Holds one geared propeller drive of a toy quadcopter and sets its gear centres. Datum: the rotor axis, at the seam between the two body shells; x points away from the motor.

- Rotor shaft, 1.98 mm, in two bushes 4 mm outside and 2 mm long, at z -6 to -4 and 7 to 9.
- Motor: 7 x 20 mm, parallel at x -10.35, front face down at z -8.1. It goes in from above with its 3.44 mm pinion on, and runs up to 50 K warm.
- Main gear: 18.4 mm across, turns between z -11.2 and -9.3; its hub pushes up on the lower bush.
- The shells grip it between z -2 and 0 at three places, 0° and ±50°, within radius 10.3.
- A boss at x -18.25, top at z 0, takes a 1.4 mm screw.
- The upper shell has a 6 mm hole round the shaft, up to z 7.5.
- Lift 0.5 N, motor torque 1.04 mN m. Damp storage. 400,000 a year.

Gear centres hold best when one piece carries both axes, so post, motor socket and ring are a single acetal moulding. Acetal hardly swells in damp.

The socket is 12 mm deep with a 6.92 mm bore, 0.08 mm tight on the motor. At 50 K it opens by about 0.035 mm more than the can, which leaves 0.045 mm of grip. Its lowest 2.8 mm grip hardest all round; above that the bore widens a little, and three crush ribs steady the can. The floor has a 4.2 mm hole for the pinion.

The post is 5.7 mm across at its ends and clears the shell's hole by about 0.13 mm. Its 3.94 mm bush seats open outward, so lift presses the lower bush against its shoulder and can't pull it out.

A ring 2 mm thick on four spokes reaches the shells' seats. A 0.9 mm web ties post to socket, and a 1.2 mm tab takes the screw, which stops the drive from turning.

CAD program (FreeCAD, mm):

```python
"""Carrier."""

import math
import FreeCAD as App
import Part
from FreeCAD import Vector

RIB = 0.9
DRAFT = 1.0
PLAY = 0.1
ROTOR_PITCH = 162
ROTOR_X = ROTOR_PITCH / math.sqrt(2)
SMALL_SCREW = (1.4, 4)
MODULE = 0.3
PINION_TEETH = 9
GEAR_TEETH = 60
PINION_D = 3.44
CENTRES = MODULE * (PINION_TEETH + GEAR_TEETH) / 2
MOTOR_H = -8.1
BUSH_L = 2
BUSH_HS = (-6, 7)
BUSH_SEAT_D = 3.94
POST_D, POST_BORE, SOCKET_D, SOCKET_BORE, SOCKET_H = 5.7, 3.1, 8.5, 6.92, 3.9
SOCKET_GRIP, CRUSH_R = 2.8, 0.5
RING_R = (9, 10.2)
RING_T = 2
CARRIER_SPOKES = (-108, -36, 36, 108)
TAB_X = 96.3
TAB_T = 1.2

ORIGIN, X, Z = Vector(0, 0, 0), Vector(1, 0, 0), Vector(0, 0, 1)


def tan(angle):
    return math.tan(math.radians(angle))


def peg(x, y, root, tip, d, draft=DRAFT):
    """A round boss or hole along z, of diameter d at its tip and wider toward its root."""
    base, way, high = Vector(x, y, root), Vector(0, 0, tip - root), abs(tip - root)
    return Part.makeCone(d / 2 + high * tan(draft), d / 2, high, base, way) if draft else Part.makeCylinder(d / 2, high, base, way)


def wedge(*ends):
    """A flat-sided block between two level rectangles (x0, x1, y0, y1, z)."""
    (ax0, ax1, ay0, ay1, az), (bx0, bx1, by0, by1, bz) = sorted(ends, key=lambda end: end[4])
    # makeWedge rises along y, so stand it up along z
    block = Part.makeWedge(ax0, az, -ay1, -by1, bx0, ax1, bz, -ay0, -by0, bx1)
    return block.rotated(ORIGIN, X, 90)


def pad(xs, ys, root, tip, draft=DRAFT):
    """A rib, block or pocket along z, of the given plan at its tip and wider toward its root."""
    (x0, x1), (y0, y1), grow = sorted(xs), sorted(ys), abs(tip - root) * tan(draft)
    return wedge((x0 - grow, x1 + grow, y0 - grow, y1 + grow, root), (x0, x1, y0, y1, tip))


def about(middle, size):
    return middle - size / 2, middle + size / 2


def turned(*profile):
    """A half section of (radius, height) points, revolved about z."""
    points = [Vector(r, 0, z) for r, z in profile]
    return Part.Face(Part.makePolygon(points + points[:1])).revolve(ORIGIN, Z, 360)


def carrier_bores():
    """Bush seats, and the motor's socket: it grips all round at its floor, and on three crush ribs up to its mouth."""
    seat, bore, low, high = BUSH_SEAT_D / 2, SOCKET_BORE / 2, BUSH_HS[0] + BUSH_L, BUSH_HS[1]
    post = turned((0, low - 2), (seat + 0.3, low - 2), (seat, low - 1.6), (seat, low), (POST_BORE / 2 + 0.05, low), (POST_BORE / 2, 0), (POST_BORE / 2 + 0.08, high), (seat, high), (seat, high + 1.6), (seat + 0.3, high + 2), (0, high + 2))
    socket = turned((0, MOTOR_H - 1), (PINION_D / 2 + 0.4, MOTOR_H - 1), (PINION_D / 2 + 0.4, MOTOR_H), (bore, MOTOR_H), (bore, MOTOR_H + SOCKET_GRIP), (bore + 0.08, SOCKET_H - 0.5), (bore + 0.3, SOCKET_H + 0.2), (0, SOCKET_H + 0.2))
    crush_ribs = [peg(bore + CRUSH_R - 0.015, 0, MOTOR_H, SOCKET_H - 1, 2 * CRUSH_R, 0).rotated(ORIGIN, Z, angle) for angle in (0, 120, 240)]
    return [post, socket.cut(crush_ribs).translated(Vector(-CENTRES, 0, 0))]


low, high, floor = BUSH_HS[0] + 0.2, BUSH_HS[1] + BUSH_L - 0.2, MOTOR_H - 0.8

base = Vector(0, 0, -RING_T)
ring = Part.makeCylinder(RING_R[1], RING_T, base).cut(Part.makeCylinder(RING_R[0], RING_T, base))
spoke = Part.makeBox(sum(RING_R) / 2, 1.1, RING_T, Vector(0, -1.1 / 2, -RING_T))
spokes = [spoke.rotated(ORIGIN, Z, angle) for angle in CARRIER_SPOKES]

pegs = [peg(0, 0, 0, end, POST_D, DRAFT / 2) for end in (low, high)] + [peg(-CENTRES, 0, 0, end, SOCKET_D, DRAFT / 2) for end in (floor, SOCKET_H)]
ribs = [pad((-CENTRES, 0), about(0, RIB), 0, end, DRAFT / 2) for end in (low + 0.5, 2.2)]

# The tab runs from inside the socket's boss to a round end about its screw
screw_x, tab_r = TAB_X - ROTOR_X, 4 / 2
a, b = Vector(-CENTRES, tab_r, 0), Vector(screw_x, tab_r, 0)
c, d = Vector(screw_x, -tab_r, 0), Vector(-CENTRES, -tab_r, 0)
outline = Part.Wire([
    Part.LineSegment(a, b).toShape(),
    Part.Arc(b, Vector(screw_x - tab_r, 0, 0), c).toShape(),
    Part.LineSegment(c, d).toShape(),
    Part.LineSegment(d, a).toShape(),
])
tab = Part.Face(outline).extrude(Vector(0, 0, TAB_T))
hole = Part.makeCylinder(SMALL_SCREW[0] / 2 + PLAY, TAB_T + 2, Vector(screw_x, 0, -1))

carrier = ring.multiFuse(spokes + pegs + ribs + [tab]).removeSplitter()
for tool in [hole] + carrier_bores():
    carrier = carrier.cut(tool)

result = carrier.removeSplitter()
Part.show(result)
```
